Links a window stay to the sash's stile, and draws the sash's head in as it shuts.

- Datum: the upper pivot, distances down the bar; heights from the jamb's face.
- Stile: face at 13; pilot holes for ST4.2 screws at 35, 105 and 165 (pan heads 8 mm wide and 3.1 high, countersunk heads 7 mm wide). The sash's head must adjust 1 mm each way across the bar, then be fixed.
- Short link's washer: top at height 8, at 0. Strut's washer: top at height 11, at 139.8.
- Both rivets end in a 3.4 mm tail, set fast in this bar.
- The strut lies at heights 8 to 10 from 132 downward; above that, the other links reach height 7, and the slider's boss 8.7, at 75 when shut.
- End cap on the frame: a V with flanks 35° from square across the track, floor at 4, rim at 12.6. It catches the bar 15 mm above the datum and holds 60 N across it.
- Rain; 60,000 a year.

The two pivots ask for different heights, so the 2 mm stainless strip is joggled by 3 mm just below the upper one. That also puts the whole thickness of the nose 2.6 mm below the cap's rim. One die pierces, trims and joggles it; tumbling takes off the burrs.

The 16 mm width tapers to a nose of 1.5 mm radius, slim enough to find the V and slide down its flank.

The upper two screw holes are slots across the bar, 1 mm each way. Pan heads fit there, clear of the other links. At 165 the strut passes right under the bar, so that screw is countersunk; driven first, it is the point about which the bar turns while it is set.

At the upper slot 60 N × 50 mm on 80 mm³ is 38 MPa. If that screw slips and the second holds, it is 90 MPa. The V's flank also thrusts the bar downward with up to 60 N / tan 35° = 86 N, 3 mm off its middle plane: 258 N·mm on the slot's 6.4 mm³ is 40 MPa, and the plain thrust 4 to 5 more. That makes at most 83 and 135 MPa, against a yield of about 230.

The part in CadQuery (millimetres):

```python
"""Sash bar. x runs down the bar from the upper pivot; z = 0 is the bar's underside below the joggle, at height 11."""

from math import asin, cos, dist, radians, sin, sqrt, tan
import cadquery as cq

TRACK_Y = 31.5
FOOT_Z = 260
STRUT_L, STRUT_KNEE, BRACE_L, SLIDER_PITCH, LINK_L = 215, 145, 115, 40, 55
STRUT_LEAD, LINK_LEAD = 7, 4  # the sash bar's pivots stand off the track's line: no dead centre, and the nose rises steeply into its cap
LINK_W, LINK_T = 16, 2
WASHER_T = 1
BAR_TAIL, BAR_SCREWS, NOSE_L, NOSE_R = 35, (35, 105, 165), 15, 1.5
JOGGLE_AT, JOGGLE_ANGLE = 10, 30  # the sash bar's top end steps down, so that its nose lies deep in the cap
BAR_ADJUST = 1
TENON_HOLE = 3.5
TENON_SINK = 4.6
SCREW_HOLE = 4.4
SUNK_HEAD = 7
JOGGLE = LINK_T + WASHER_T


def slider_z(swing):
    """Height of the brace's pivot on the slider when the strut has swung out so many degrees."""
    lean = asin(STRUT_LEAD / STRUT_L) + radians(swing)
    return FOOT_Z + STRUT_KNEE * cos(lean) + sqrt(BRACE_L**2 - (STRUT_KNEE * sin(lean)) ** 2)


P_BAR_LOW = TRACK_Y + STRUT_LEAD, FOOT_Z + sqrt(STRUT_L**2 - STRUT_LEAD**2)
P_LINK = TRACK_Y, slider_z(0) + SLIDER_PITCH
P_BAR_TOP = TRACK_Y + LINK_LEAD, P_LINK[1] + sqrt(LINK_L**2 - LINK_LEAD**2)
BAR_PITCH = dist(P_BAR_TOP, P_BAR_LOW)
TENON = (TENON_HOLE, TENON_SINK)
SUNK_SCREW = (SCREW_HOLE, SUNK_HEAD)


def sink(body, places, z, hole, mouth, way=1):
    """90 degree countersunk holes in the face at height z that looks along way."""
    face = cq.Workplane(cq.Plane(origin=(0, 0, z), xDir=(1, 0, 0), normal=(0, 0, way)))
    return body.copyWorkplane(face).pushPoints([(x, 0) for x in places]).cskHole(hole, mouth, 90)


def sash_bar_outline(end=BAR_PITCH + BAR_TAIL):
    half, flank = LINK_W / 2, asin((LINK_W / 2 - NOSE_R) / NOSE_L)
    shoulder, tip = -half * tan(flank / 2), -NOSE_L - NOSE_R * sin(flank)
    return (
        cq.Workplane("XY")
        .moveTo(tip, NOSE_R * cos(flank))
        .lineTo(shoulder, half)
        .lineTo(end, half)
        .threePointArc((end + half, 0), (end, -half))
        .lineTo(shoulder, -half)
        .lineTo(tip, -NOSE_R * cos(flank))
        .threePointArc((-NOSE_L - NOSE_R, 0), (tip, NOSE_R * cos(flank)))
        .close()
    )


def make_sash_bar():
    high, low, crest = LINK_T / 2, LINK_T / 2 - JOGGLE, JOGGLE_AT + JOGGLE / tan(radians(JOGGLE_ANGLE))
    half = LINK_T / 2
    miter = half * tan(radians(JOGGLE_ANGLE / 2))
    foot_top, foot_under = (JOGGLE_AT - miter, low + half), (JOGGLE_AT + miter, low - half)
    crest_top, crest_under = (crest - miter, high + half), (crest + miter, high - half)

    # the joggled strip, bent to a radius of 1.5 LINK_T along its middle
    bar = (
        cq.Workplane("XZ")
        .polyline([
            (-2 * NOSE_L, low - half), foot_under, crest_under, (2 * BAR_PITCH, high - half),
            (2 * BAR_PITCH, high + half), crest_top, foot_top, (-2 * NOSE_L, low + half),
        ])
        .close()
        .extrude(LINK_W, both=True)
    )
    inside, outside = 1.5 * LINK_T - half, 1.5 * LINK_T + half
    for (x, z), radius in (
        (foot_top, inside), (foot_under, outside), (crest_top, outside), (crest_under, inside),
    ):
        bar = bar.edges(cq.selectors.NearestToPointSelector((x, 0, z))).fillet(radius)

    bar = bar.intersect(sash_bar_outline().extrude(2 * JOGGLE, both=True))
    slots = (
        cq.Workplane("XY")
        .pushPoints([(x, 0) for x in BAR_SCREWS[:-1]])
        .slot2D(2 * BAR_ADJUST + SCREW_HOLE, SCREW_HOLE, 90)
        .extrude(LINK_T)
    )
    bar = bar.cut(slots)
    bar = sink(bar, [0], LINK_T - JOGGLE, *TENON)
    bar = sink(bar, [BAR_PITCH], LINK_T, *TENON)
    return sink(bar, BAR_SCREWS[-1:], 0, *SUNK_SCREW, -1)


result = make_sash_bar()
```
